A simulator's lifting door has a plastic shell and a steel arch inside it, and this flange joins the two. In the arch's plane, measure up from 21 mm below the door's waistline and sideways from its middle. The arch is 40 mm square tube, about 4 mm inside the shell at the legs, with its top centred at 1,100; the roof's inside is near 1,330. Twelve M8 rivet nuts face the flange, with heads 16 mm wide and 1.5 mm proud: at heights 90, 380, 640 and 880 on each leg, and ±150 and ±450 along the top. Washers are 23 mm. The 6 mm ABS shell must be adjustable by 3 mm and free to grow between 10 and 35 °C. A latch plate, 100 mm wide, crosses at height 221 on one leg, and a 60 × 3 mm strip runs under the roof's middle. UL 94 V-0, six a year.

Bonded along the whole shell, this piece has to grow with it, so it is flame-retardant ABS, routed from 12 mm sheet. Steel or plywood would strain the bond with every warm day.

The float is in the screw holes. They are 16 mm for M8, which gives 4 mm every way. A half-width of 850 mm grows only 850 × 0.00007 × 15 = 0.9 mm more than steel over 15 K, which leaves 3.1 mm of the float for setting the shell to its seams, where 3 mm is needed; 14 mm holes would leave 2.1 mm. At full shift a 23 mm washer would leave 0.5 mm of the hole open, so 28 mm washers are asked of the arch's designer. Sinks of 24 mm by 1.5 mm let the flange lie flat over the nuts' heads.

Outside it follows the shell, inside it ends flush with the arch, so the doorway loses nothing. A notch 120 mm tall clears the latch plate by 10 mm above and below and leaves the bonded rim whole. The plate runs slightly outward toward the arch, so 5 mm of room at the latch would shrink to 1.4 mm here, and the shell couldn't move in by 3 mm on that leg. The notch therefore reaches out by the 4 mm of float as well: it clears the plate by 5.4 mm sideways, and leaves a rim of about 25 mm. Another, in the top edge, clears the roof strip.

CAD program (FreeCAD, mm):

```python
"""Door bow. A flange inside the door's skins, seen from the nose; it clears the strap and the latch's plate."""

import math
import FreeCAD as App
import Part
from FreeCAD import Vector

X, Y, Z = Vector(1, 0, 0), Vector(0, 1, 0), Vector(0, 0, 1)
SIDES = (-1, 1)
M8 = 8
NUT_HEAD = (16, 1.5)
SMALL_TUBE = (40, 40, 3, 4.5)
RIB_T = 12
RIB_W = 50
ROUTER_R = 6  # inside corners, left by the router
HALF_WIDTH = 850
WIDEST_X, WIDEST_Z, SIDE_RISE_R, SIDE_PLAN_R = 370, 1280, 4500, 16000
WALL = 6
CREASE_BLEND, CREASE_RUN_OUT, CROWN_STEPS, CREASE_STEPS = 42, 1, 16, 7  # crown and crease are laid in narrow strakes
OUTLINE = [
    (600, 704, 600, 905), (250, 704, 250, 910), (-100, 712, -100, 918), (-400, 724, -390, 928),
    (-570, 648, -562, 882), (-740, 548, -735, 765), (-950, 512, -912, 698), (-1175, 560, -1087, 722),
    (-1335, 685, -1205, 832), (-1435, 865, -1238, 963), (-1465, 1080, -1228, 1085), (-1445, 1250, -1200, 1207),
    (-1365, 1410, -1128, 1348), (-1275, 1525, -1063, 1459), (-1185, 1635, -1015, 1590), (-1105, 1830, -948, 1731),
    (-1005, 2015, -872, 1862), (-865, 2135, -755, 1962), (-600, 2232, -532, 2032), (-250, 2325, -230, 2098),
    (150, 2382, 130, 2163), (550, 2372, 490, 2188), (900, 2278, 768, 2095), (1165, 2065, 996, 1903),
    (1345, 1800, 1140, 1690), (1485, 1540, 1214, 1500), (1562, 1260, 1238, 1300), (1528, 985, 1210, 1102),
    (1400, 810, 1130, 967), (1200, 720, 1006, 912), (920, 704, 838, 904),
]
BELT_Z = 1050
HOOP_X, LEAN_ANGLE = 405, 4  # the arch leans forward; LEAN is its frame, with the arch's middle at x = ARCH_X
LEAN = App.Placement(Vector(HOOP_X, 0, BELT_Z), App.Rotation(Y, -LEAN_ANGLE))
STRAP_W = 60
STRAP_NOTCH = 7
ARCH_GAP = 4
PAD_CLEARANCE = 5
ARCH_X = -300
ARCH_FOOT = 30
ARCH_TOP = 1100
ARCH_CORNER = 200
ARCH_STRAIGHT = 60
ARCH_FRONT = ARCH_X - SMALL_TUBE[0] / 2
CLEVIS_T = 6
DOOR_BOW_FOOT, DOOR_BOW_ZS, DOOR_BOW_YS, DOOR_BOW_FLOAT = 45, (90, 380, 640, 880), (150, 450), 4  # the float: 3 to set the shell, and 0.9 for its growth
LATCH_X = -52
LATCH_Z = 1240
LATCH_PLATE_W = 100
LATCH_PLATE_DEPTH = 38


def side_y(x, z, depth=0.0):
    """Half the cabin's width on its side panel, depth under the skin."""
    ring = SIDE_PLAN_R - SIDE_RISE_R + math.sqrt((SIDE_RISE_R - depth) ** 2 - (z - WIDEST_Z) ** 2)
    return math.sqrt(ring**2 - (x - WIDEST_X) ** 2) - SIDE_PLAN_R + HALF_WIDTH


def over_rivet_nuts(spots, thick, play):
    """Bolt holes in a board, with room underneath for the nuts' heads."""
    return [Part.makeCylinder(d / 2 + play, depth, Vector(x, y, 0)) for x, y in spots for d, depth in (NUT_HEAD, (M8, thick + 0.3))]


def arch_leg(x, foot):
    """Centre (y, z) and radius of the leg of an arch that follows the side at x of the leaning frame."""
    half, spots = SMALL_TUBE[0] / 2, []
    for z, inset in ((foot, ARCH_STRAIGHT**2 / 2 / SIDE_RISE_R), (ARCH_TOP * 0.4, 0), (ARCH_TOP * 0.8, 0)):
        corners = [LEAN.multVec(Vector(x + s * half, 0, z)) for s in SIDES]
        spots.append(Vector(min(side_y(p.x, p.z, WALL + ARCH_GAP) for p in corners) - inset, z, 0))
    outer = Part.Circle(*spots)
    return outer.Center, outer.Radius - half


def on_leg(z, x=ARCH_X, foot=ARCH_FOOT):
    """How far the middle of an arch's leg lies from the cabin's, at z."""
    centre, radius = arch_leg(x, foot)
    return centre.x + math.sqrt(radius**2 - (z - centre.y) ** 2)


DOOR_BOW_SCREWS = [(s * y, z) for s in SIDES for y, z in (*((on_leg(z), z) for z in DOOR_BOW_ZS), *((y, ARCH_TOP) for y in DOOR_BOW_YS))]
DOOR_BOW_HOLES = over_rivet_nuts([(-y, z) for y, z in DOOR_BOW_SCREWS], RIB_T, DOOR_BOW_FLOAT)


def profile(x0, z0, x1, z1):
    """Points across the skin at one station: over the crown, then round the crease until it runs out through the side."""
    def crown(share):
        k = 0.12 * share + 0.35 * share**2 + 0.53 * share**4  # the first term is draft at the middle seam
        return Vector(x0 + (x1 - x0) * k, -share * side_y(x1, z1), z0 + (z1 - z0) * k)

    corner, last = crown(1), 1 - CREASE_BLEND / (crown(1) - crown(0.99)).Length / 100
    end = corner + Vector(x1 - x0, 0, z1 - z0).normalize() * CREASE_BLEND
    blend = Part.BezierCurve()
    blend.setPoles([crown(last), corner, Vector(end.x, -side_y(end.x, end.z) - CREASE_RUN_OUT, end.z)])
    return [crown(last * (k - 0.5) / (CROWN_STEPS - 0.5)) for k in range(CROWN_STEPS)] + blend.discretize(Number=CREASE_STEPS + 1)


def curve_through(points):
    curve = Part.BSplineCurve()
    curve.interpolate(list(points))
    return curve


def loop_through(points):
    loop = Part.BSplineCurve()
    loop.interpolate(Points=list(points), PeriodicFlag=True, Parameters=[float(k) for k in range(len(points) + 1)])
    return loop


def band(depth):
    """Roof, nose, belly and tail from the middle to the left side, depth under the skin."""
    rings = list(zip(*(profile(*station) for station in OUTLINE)))
    across = [curve_through(points) for points in zip(*rings)]
    wires = []
    for j, ring in enumerate(rings):
        loop = loop_through(ring)
        points = []
        for i, (p, curve) in enumerate(zip(ring, across)):
            along = loop.getD1(float(i))[1]
            outward = curve.getD1(curve.getKnot(j + 1))[1]
            points.append(p + along.cross(outward).normalize() * depth)
        wires.append(Part.Wire([loop_through(points).toShape()]))
    return Part.makeLoft(wires, False, True)


def slab(depth):
    """The cabin's left side as a thick slab, depth under the skin."""
    plan_centre = Vector(WIDEST_X, SIDE_PLAN_R - HALF_WIDTH, 0)
    spots = [Vector(WIDEST_X, -side_y(WIDEST_X, z, depth), z) for z in range(350, 2551, 275)]
    rest = Part.makePolygon([spots[-1], Vector(WIDEST_X, 50, spots[-1].z), Vector(WIDEST_X, 50, spots[0].z), spots[0]])
    section = Part.Face(Part.Wire([curve_through(spots).toShape()] + rest.Edges))
    return section.rotated(plan_centre, Z, -8).revolve(plan_centre, Z, 16)


def room(plane, depth):
    """The left half of the room inside the skin where a plane cuts it, in that plane's coordinates.

    It starts at the bow's foot and runs a little past the middle.
    """
    zone = Part.makePlane(HALF_WIDTH + 10, 2 * ARCH_TOP, Vector(-HALF_WIDTH, DOOR_BOW_FOOT, 0))
    section = zone.transformed(plane.toMatrix()).common(slab(depth)).Faces[0]
    pieces = section.generalFuse([band(depth)])[1][0]
    return max(pieces, key=lambda f: f.Area).transformed(plane.inverse().toMatrix())


def between(front, rear, top, bottom=0.0):
    """A zone from one x to another."""
    return Part.makeBox(rear - front, top - bottom, RIB_T, Vector(front, bottom, 0))


def doorway(x, foot):
    """The left half of the opening inside an arch."""
    centre, radius = arch_leg(x, foot)
    top = ARCH_TOP - SMALL_TUBE[0] / 2
    opening = between(-HALF_WIDTH, ROUTER_R, top).common(
        Part.makeCylinder(radius - SMALL_TUBE[0] / 2, RIB_T, Vector(-centre.x, centre.y, 0)))
    corner = [e for e in opening.Edges
              if abs(e.CenterOfMass.z - RIB_T / 2) < 0.001 and e.CenterOfMass.y > top - 0.001 and e.CenterOfMass.x < 0]
    return opening.makeFillet(ARCH_CORNER - SMALL_TUBE[0] / 2, corner)


def strap_slot(y):
    """The strap's slot across the middle, centred at y."""
    a, r = STRAP_W / 2, STRAP_NOTCH
    edges = [
        Part.LineSegment(Vector(-a, y - r, 0), Vector(a, y - r, 0)),
        Part.Arc(Vector(a, y - r, 0), Vector(a + r, y, 0), Vector(a, y + r, 0)),
        Part.LineSegment(Vector(a, y + r, 0), Vector(-a, y + r, 0)),
        Part.Arc(Vector(-a, y + r, 0), Vector(-a - r, y, 0), Vector(-a, y - r, 0)),
    ]
    return Part.Face(Part.Wire([e.toShape() for e in edges])).extrude(Vector(0, 0, RIB_T))


LATCH = (
    App.Placement(Vector(LATCH_X, -side_y(LATCH_X, LATCH_Z), LATCH_Z), App.Rotation(Z, math.degrees((LATCH_X - WIDEST_X) / SIDE_PLAN_R)))
    * App.Placement(Vector(), App.Rotation(X, 90 + math.degrees((WIDEST_Z - LATCH_Z) / SIDE_RISE_R)))
)
LATCH_KEYED = LATCH * App.Placement(Vector(), App.Rotation(Z, LEAN_ANGLE))
LATCH_PLATE = LATCH_KEYED * App.Placement(Vector(0, 0, -LATCH_PLATE_DEPTH - CLEVIS_T), App.Rotation())

skin = room(LEAN * App.Placement(Vector(ARCH_FRONT - RIB_T, 0, 0), App.Rotation(Y, Z, X)), WALL)
skin_top = max(v.Y for v in skin.Vertexes)
latch = (LEAN.inverse() * LATCH_PLATE).multVec(Vector(0, 0, CLEVIS_T + PAD_CLEARANCE + DOOR_BOW_FLOAT))  # the plate runs outward to the arch, and takes most of the clearance

half = skin.extrude(Vector(0, 0, RIB_T)).common(between(-HALF_WIDTH, 0, 2 * ARCH_TOP))
half = half.cut(doorway(ARCH_X, ARCH_FOOT))
bow = half.fuse(half.mirror(Vector(0, 0, 0), X)).removeSplitter()

bow = bow.cut(strap_slot(skin_top))
notch_h = LATCH_PLATE_W + 20
notch = Part.makeBox(RIB_W, notch_h, RIB_T, Vector(-latch.y - RIB_W, latch.z - notch_h / 2, 0))
notch = notch.makeFillet(ROUTER_R, [e for e in notch.Edges if abs(e.Length - RIB_T) < 0.001])
bow = bow.cut(notch)
for hole in DOOR_BOW_HOLES:
    bow = bow.cut(hole)

result = bow
Part.show(result)
```
